A radiator pack of about 250 kg stands on its feet in a generator set and would rock to and fro when the lorry brakes. Two diagonal members, one on each side, tie its top to the skid. Design that member.

- Lower fixing: a 6 mm steel lug with a 13.5 mm hole, the datum.
- Upper fixing: a 6 mm steel arm with a 13.5 mm hole, 580 mm along and 1,466 mm up. Lug and arm have their inner faces in one upright plane, against which the member lies from inside.
- A soft air hose crosses outside that plane, about 8 mm from it, some 1.0 m up.
- At 0.8 g, with the pack's weight 0.8 m above its feet and the line through both holes 0.91 m from them, each side takes 0.86 kN along the member, as pull or push.
- It is fitted last and has to come off for service. 800 a year.

The holes are 1,577 mm apart, and both fixings are flat faces in one plane. A flat bar bolts straight on to them and keeps clear of the hose; a tube would need flattened or welded ends. I cut it by laser from 6 mm S235, 60 mm wide and 1,627 mm long, with a 13.5 mm hole for one M12 bolt at each end and corners rounded to 12 mm.

In pull it has plenty in hand: 860 N on the 279 mm² beside a hole is 3 MPa. Push is the weak side. With free ends such a bar buckles at 0.9 kN, with rigidly held ends at 3.6 kN. The bolts clamp its ends flat, so the truth lies between, and the margin over 0.86 kN has to be proved in a braking test. If it fails, a folded edge would stiffen the bar.

The part in build123d (millimetres):

```python
"""Stay, drawn lying along x; in place it rises at 68 degrees. The origin is the centre of the lower hole, halfway through the bar's thickness."""

import math
from build123d import *

STAY_FOOT, STAY_HEAD, STAY_W, STAY_T = (2355, 430), (2935, 1896), 60, 6
CLEARANCE = {2.9: 3.2, 3: 3.4, 3.5: 4.5, 4.2: 4.5, 4.8: 5.5, 5: 5.5, 6: 6.6, 6.3: 7, 8: 9, 10: 11, 12: 13.5, 16: 17.5}


def spot(axis, u, v, w):
    """The point at w along an axis; u and v are the other two of x, y, z in their order."""
    return Vector({"X": (w, u, v), "Y": (u, w, v), "Z": (u, v, w)}[axis])


def across(axis, w):
    return {"X": Plane.YZ.offset(w), "Y": Plane.XZ.offset(-w), "Z": Plane.XY.offset(w)}[axis]


def route(points, radii, closed=False):
    """Straight lines through the points, each corner rounded by its radius."""
    points, stops = [Vector(p) for p in points], []
    for k, (p, r) in enumerate(zip(points, radii)):
        if not r or not closed and k in (0, len(points) - 1):
            stops.append([p])
            continue
        a, b = (points[k - 1] - p).normalized(), (points[(k + 1) % len(points)] - p).normalized()
        half = math.radians(a.get_angle(b)) / 2
        stops.append([p + a * (r / math.tan(half)), p + (a + b).normalized() * (r / math.sin(half) - r), p + b * (r / math.tan(half))])
    edges = []
    for here, onward in zip(stops, stops[1:] + stops[:1] * closed):
        if len(here) == 3:
            edges.append(Edge.make_three_point_arc(*here))
        if (onward[0] - here[-1]).length > 1e-6:
            edges.append(Edge.make_line(here[-1], onward[0]))
    return Wire(edges)


def outline(*points):
    """A sketch through (u, v) or (u, v, corner radius)."""
    return Face(route([p[:2] for p in points], [p[2] if len(p) > 2 else 0 for p in points], closed=True))


def rect(w, h, r=0, at=(0, 0)):
    return outline(*[(at[0] + a * w / 2, at[1] + b * h / 2, r) for a, b in ((-1, -1), (1, -1), (1, 1), (-1, 1))])


def discs(d, places=((0, 0),)):
    return [Face(Wire.make_circle(d / 2, Plane((u, v, 0)))) for u, v in places]


def pad(sketches, axis, start, end, mode=Mode.ADD, at=Location()):
    """Extrudes sketches along an axis."""
    sketches = sketches if isinstance(sketches, list) else [sketches]
    place = at * across(axis, start).location
    way = (at * Pos(spot(axis, 0, 0, end - start))).position - at.position
    add([Solid.extrude(place * s, way) for s in sketches], mode=mode)


length = math.dist(STAY_FOOT, STAY_HEAD)
with BuildPart() as stay:
    pad(rect(length + 50, STAY_W, 12, (length / 2, 0)) - discs(CLEARANCE[12], [(0, 0), (length, 0)]), "Y", -STAY_T / 2, STAY_T / 2)

result = stay.part
```
